Technicians tension a robot's base drive from below, through an opening behind the pedestal, and this piece closes that opening to IP40. Measured forward from the base's rear face, the opening runs from 7 mm to past the pedestal's edge at 48 mm, and is 108 mm wide in a flat underside 136 mm wide, 10 mm above the pedestal's top; a fixed lid closes the rest from 47 mm on. The base has two M4 threads, 23 mm from the rear face and 59 mm to each side of the middle. It bears only a push by hand, has to come off downward with the arm in place, and is needed 100 times a year.

This is a flat lid, so I cut it by laser from 2 mm S235 and paint it.

It measures 46.5 by 128 mm. That leaves 0.5 mm to the fixed lid, too little for a 1 mm wire, which is what IP40 asks; the other three edges lie flat on the casting. The screws' play, 0.25 mm in each lid, could open that gap to 1 mm, so the hatch is pushed forward while its screws are tightened, which keeps it at 0.5 mm or less. Even then its front edge stays 1.25 mm behind the pedestal, so it drops straight down once the screws are out.

It rests on 10 mm of casting at each side and 7 mm at the rear. The front edge spans the opening freely, which is enough for a hand's push. The two holes are 4.5 mm for M4, and the corners have a 3 mm radius.

The model, in FreeCAD:

```python
"""Belt hatch. It lies behind the pedestal, so the J1 belt is tensioned with the arm in place.
X runs to the rear from the pedestal's middle, and the base's rear face is at x = 148. Z points up: the face at z = 2 lies on the casting"""

import FreeCAD as App
import Part
from FreeCAD import Vector

CLEAR = {3: 3.4, 4: 4.5, 5: 5.5, 6: 6.6, 10: 11}


def rounded_box(x0, x1, y0, y1, r):
    box = Part.makeBox(x1 - x0, y1 - y0, SHEET_T, Vector(x0, y0, 0))
    return box.makeFillet(r, [e for e in box.Edges if e.BoundBox.ZLength > SHEET_T / 2])


TOP_PLATE = 200
SHEET_T = 2
BOX_X = 148
FLOOR_HALF, FLOOR_SEAM = 64, TOP_PLATE / 2 + 1
BELT_HATCH = rounded_box(FLOOR_SEAM + 0.5, BOX_X, -FLOOR_HALF, FLOOR_HALF, 3)
BELT_HATCH_SCREWS = [(125, y) for y in (-59, 59)]

plate = BELT_HATCH
for x, y in BELT_HATCH_SCREWS:
    plate = plate.cut(Part.makeCylinder(CLEAR[4] / 2, SHEET_T + 2, Vector(x, y, -1)))

result = plate
Part.show(result)
```
